The nut closes the cable end of an outdoor solar connector and must not creep back when wind shakes the cable. It screws onto a housing thread of 15 × 1.5 mm that starts at an 18.3 mm collar and runs 9 mm, with a notched end 13 mm across beyond it; measured from that collar, a keyed ring 12.9 mm across sits at 10.5 mm, and its twelve fingers, 11 mm across at 18.8 mm and ending at 19.3 mm, have to be pressed in by about 1.3 mm at their tips. The slots between them are 1.2 mm wide at the tips. Cables of up to 7 mm pass through, fitters tighten it by hand and then with a spanner to at most 4 N·m, and 4,000,000 are needed a year.

Thread, cone and lock can all come from one moulding in polyamide 6, as long as they open toward the front. The thread is unscrewed from its core. A pin that does not turn runs through that core, and its wider head, beyond the core's end, forms the cone and its teeth. At 13.2 mm the head still passes the thread's crests, which are about 13.4 mm across.

The cone runs from 13.2 to 7.8 mm across, between 14.9 and 19.2 mm from the front, where it meets the cable hole. With the nut on the collar it is 8.3 mm wide at the finger tips, which closes them by 1.34 mm. At 0.94 mm of radius a turn, that takes 1.4 turns.

Twelve ratchet teeth, 0.3 mm high, stand on the cone. Their ramps ride over the fingers on tightening, and their steep backs catch in the slots. So the nut locks with no extra part.

Outside, the barrel follows the 18.3 mm collar and has twelve shallow grooves for the hand. Six ribs on the 12.2 mm tail take the spanner. Grooves and ribs run out toward the tail, so the mould opens straight. The cable hole is 7.6 mm.

The part in build123d (millimetres):

```python
"""Gland nut."""

from build123d import *

DRAFT = 1
COLLAR_D = 18.3
THREAD_D = 15
NUT_L = 22.3
NUT_BARREL_L = 14.2
TAIL_D, TAIL_X = 12.2, 18.5
RIBS, RIB_W, RIB_D = 6, 1.9, 14.5
GRIPS, GRIP_X, GRIP_R, GRIP_DEPTH = 12, 3.9, 2.4, 0.4
NUT_THREAD_L, NUT_BORE_D, CABLE_HOLE_D = 9.5, 13.2, 7.6
CONE_X, CONE_END_X = 14.9, 19.3
TOOTH_H, TOOTH_RAMP, TOOTH_BACK, TOOTH_START = 0.3, 0.45, 0.05, 22  # ratchet teeth on the cone, which drop between the claws
CLAWS = 12


def turned(profile):
    """The solid of revolution of (x, radius) points about X."""
    with BuildPart() as solid:
        with BuildSketch():
            with BuildLine():
                Polyline(profile, close=True)
            make_face()
        revolve(axis=Axis.X)
    return solid.part


shoulder = (NUT_BARREL_L, COLLAR_D / 2 - 0.13)
flank = [(TAIL_D / 2 - 0.6, -RIB_W / 2 - 0.5), (RIB_D / 2, -RIB_W / 2), (COLLAR_D / 2, -RIB_W / 2)]
cone = Vector(CONE_END_X - CONE_X, (CABLE_HOLE_D - NUT_BORE_D) / 2 + 0.05)
with BuildPart() as tooth:
    with BuildSketch(Plane.YZ.offset(CONE_X)):
        with Locations((NUT_BORE_D / 2, 0)):
            Polygon((-TOOTH_H, 0), (TOOTH_H, -2 * TOOTH_RAMP), (TOOTH_H, 2 * TOOTH_BACK), align=None)
    extrude(amount=cone.length + 0.5, dir=cone.normalized())
with BuildPart() as ribs:
    with BuildSketch() as outline:
        Polygon((NUT_BARREL_L, 0), (NUT_L, 0), (NUT_L, RIB_D / 2 - 0.05), (TAIL_X - 1.3, RIB_D / 2 + 0.05), shoulder, align=None)
        fillet(outline.vertices().group_by(Axis.X)[1], 5)
        fillet(outline.vertices().group_by(Axis.X)[-1].sort_by(Axis.Y)[-1], 0.5)
    revolve(axis=Axis.X)
    with BuildSketch(Plane.YZ.offset(NUT_L)):
        with PolarLocations(0, RIBS):
            Polygon(*flank, *[(r, -w) for r, w in flank[::-1]], align=None)
    extrude(amount=NUT_BARREL_L - NUT_L, taper=-DRAFT, mode=Mode.INTERSECT)
with BuildPart() as nut:
    with BuildSketch() as outline:
        Polygon((0, 0), (NUT_L, 0), (NUT_L, TAIL_D / 2 - 0.05), (TAIL_X, TAIL_D / 2), shoulder, (0, COLLAR_D / 2), align=None)
        fillet(outline.vertices().group_by(Axis.X)[2], 1.5)
        fillet(outline.vertices().group_by(Axis.X)[-1].sort_by(Axis.Y)[-1], 0.4)
    revolve(axis=Axis.X)
    add(ribs.part)
    # Grip grooves, which run out toward the tail
    with BuildSketch(Plane.YZ.offset(GRIP_X)):
        with PolarLocations(COLLAR_D / 2 - GRIP_DEPTH + GRIP_R, GRIPS, start_angle=180 / GRIPS):
            Circle(GRIP_R)
    extrude(amount=TAIL_X - GRIP_X, taper=-0.6, mode=Mode.SUBTRACT)
    # Thread, and the cone that closes the claws
    add(turned([(0, 0), (0, THREAD_D / 2), (NUT_THREAD_L, THREAD_D / 2), (NUT_THREAD_L + 1, NUT_BORE_D / 2 + 0.05), (CONE_X, NUT_BORE_D / 2),
                (CONE_END_X, NUT_BORE_D / 2 + cone.Y), (CONE_END_X, 0)]), mode=Mode.SUBTRACT)
    # Ratchet: the ramps ride over the claws as the nut is tightened, and the steep backs hold it
    with Locations([Rot(TOOTH_START + 360 / CLAWS * i, 0, 0) for i in range(CLAWS)]):
        add(tooth.part)
    # Cable hole
    add(turned([(CONE_X, 0), (CONE_X, CABLE_HOLE_D / 2 + 0.3), (NUT_L - 0.4, CABLE_HOLE_D / 2), (NUT_L, CABLE_HOLE_D / 2 + 0.4), (NUT_L, 0)]),
        mode=Mode.SUBTRACT)

result = nut.part
```
